Wear in a milling machine's dovetail slides is taken up by driving a 1:100 tapered gib lengthwise, and this screw moves it and holds it. From the slide's end face, a 23 mm recess runs 31 mm deep and an M8 thread continues to 70 mm; beside it lies the gib, its back 7.4 mm from the thread's axis, with a notch from 6 to 11 mm deep in the slide whose floor is 11.5 mm from the axis. The gib must go in by up to 20 mm from there and also come back out, set on site with a screwdriver among chips and iron dust; each machine has three such slides, which makes 7,500 screws a year.

A screw that only pushed could tighten the gib but never ease it, so this one carries a disc that sits in the gib's notch and moves it both ways. The disc is 22 mm across: its 11 mm radius reaches 3.6 mm into the gib, where an ordinary 13 mm M8 head, 6.5 mm in radius, wouldn't touch it. At 4.9 mm thick it has 0.1 mm of play in the 5 mm notch.

The M8 thread advances 1.25 mm a turn, which on a 1:100 taper closes the slide by 0.0125 mm, fine enough to set by feel. With an overall length of 42 mm, 17 mm of thread is engaged at the start, and the tip is still 2 mm short of the hole's end after 20 mm of travel. By then, though, the disc's back is only 0.1 mm from the recess's floor. Without an undercut there, threading leaves about 2 mm of plain 8 mm shank at the disc, which jams in the mouth of the tapped hole after some 18 mm, 2 mm short of the travel needed. The thread therefore runs out into an undercut behind the disc, 6.2 mm in diameter and 2.5 mm long, which enters the hole freely.

The screw is turned from free-cutting steel bar, threaded and blackened. A slot 1.5 mm wide and 2 mm deep takes the screwdriver from the open end of the recess.

CAD program (CadQuery, mm):

```python
"""Gib screw. z = 0 is the disc's slotted face, which starts 6 mm inside the slide's end face; +z points into the slide."""

import cadquery as cq

GIB_NOTCH = (6, 11)
GIB_SCREW_L = 42
UNDERCUT_D, UNDERCUT_L = 6.2, 2.5  # the thread runs out here, behind the disc

head = GIB_NOTCH[1] - GIB_NOTCH[0] - 0.1

screw = (
    cq.Workplane("XY")
    .circle(22 / 2)
    .extrude(head)
    .faces(">Z")
    .workplane()
    .circle(UNDERCUT_D / 2)
    .extrude(UNDERCUT_L)
    .faces(">Z")
    .workplane()
    .circle(8 / 2)
    .extrude(GIB_SCREW_L - head - UNDERCUT_L)
    .faces("<Z or >Z")
    .edges()
    .chamfer(0.5)
)
slot = cq.Workplane("XY").rect(24, 1.5).extrude(2)

result = screw.cut(slot)
```
